Two of these pieces flank each fork of a pallet stacker and carry its load round the heel into the carriage. Measure x from the pallet's stop towards the mast, and z from the floor, forks lowered. The fork is a steel channel with upright flanks that reach down to z = 14 at the heel, its deck at z = 88, which begins at x = 68. The carriage plate stands between x = 55.3 and 68, is slotted up to z = 200, and rises to 520. Nothing may pass the stop, because pallet blocks stand close outside the forks there. An 88.4 mm mast roller, centred at x = 153 and z = 134, has to slide out sideways past the piece. Each piece takes 3.92 kN at 600 mm beyond the stop, thousands of times. Plan for 800 a year.

The load turns a corner here, so I want a deep plate standing on edge. Cut from 19 mm S355, it is 90 mm deep where it turns upward, from x = 22 to 112. With a lever of 667 mm the moment is 2.61 kNm; over 25,700 mm³ that is 102 MPa nominal. The inside corner raises it, so it gets a 60 mm radius; I estimate 185 MPa there, to be tested.

The toe runs along the fork's flank to x = 2, just behind the stop, which gives 66 mm of lap for the weld. The body passes through the slot in the carriage plate. Above z = 200 a tail lies on the plate's face and narrows from 33 to 10 mm at z = 390, so that the force fades into the plate over a long weld.

The back slopes away above z = 108, to let the roller slide past. All this is one flat outline, so the laser cuts it without further work, and both flanks use the same piece.

The part in FreeCAD (millimetres):

```python
"""Heel plate. Laps a flank of the fork, passes through the carriage plate, and is welded all round to both. It takes the fork's moment round the heel; the seam beside its radius is dressed flush with it.
The toe stays behind the pallet's stop, so that only the forks enter the 600 mm between an EN 13698-1 pallet's outer blocks, and the back lets the lower mast roller slide on.
Drawn lying flat: x = 0 is the pallet's stop and the mast is towards -x, so the brief's x is minus this one; y is the height above the floor, and the thickness runs along z."""

import math
import FreeCAD as App
import Part
from FreeCAD import Vector


def tan(degrees):
    return math.tan(math.radians(degrees))


T13 = 12.7
T19 = 19.05
PLATE_X = -68
PLATE_FACE = PLATE_X + T13
KEEL = (450, 14)
HEEL_FACE, HEEL_BACK, HEEL_R, HEEL_TOE, HEEL_TOP = -22, -112, 60, (-2, 70), 390
ROLLER_Z = (134, 504)
BEAMS = (200, 480)


def outline(points):
    """A face through the corners (u, v) or (u, v, radius)."""
    corners = [Vector(p[0], p[1], 0) for p in points]
    edges, ends = [], []
    for i, p in enumerate(points):
        corner = corners[i]
        if len(p) > 2 and p[2]:
            before = (corners[i - 1] - corner).normalize()
            after = (corners[(i + 1) % len(corners)] - corner).normalize()
            half = before.getAngle(after) / 2
            setback = p[2] / math.tan(half)
            start, end = corner + before * setback, corner + after * setback
            middle = corner + (before + after).normalize() * (p[2] / math.sin(half) - p[2])
            arc = Part.Arc(start, middle, end).toShape()
        else:
            start = end = corner
            arc = None
        if ends:
            edges.append(Part.makeLine(ends[-1][1], start))
        if arc:
            edges.append(arc)
        ends.append((start, end))
    edges.append(Part.makeLine(ends[-1][1], ends[0][0]))
    return Part.Face(Part.Wire(edges))


(toe, high), slot = HEEL_TOE, BEAMS[0]
front = [(toe, KEEL[1], 12), (toe, high), (HEEL_FACE, high + (toe - HEEL_FACE) * tan(45), HEEL_R), (HEEL_FACE, slot, 100), (PLATE_FACE + 10, HEEL_TOP), (PLATE_FACE, HEEL_TOP), (PLATE_FACE, slot)]
back = [(PLATE_X - 20, slot), (HEEL_BACK, ROLLER_Z[0] - 26, 40), (HEEL_BACK, high, 40), (PLATE_X - 16, KEEL[1], 10)]
plate = outline([*front, *back]).extrude(Vector(0, 0, T19))

result = plate
Part.show(result)
```
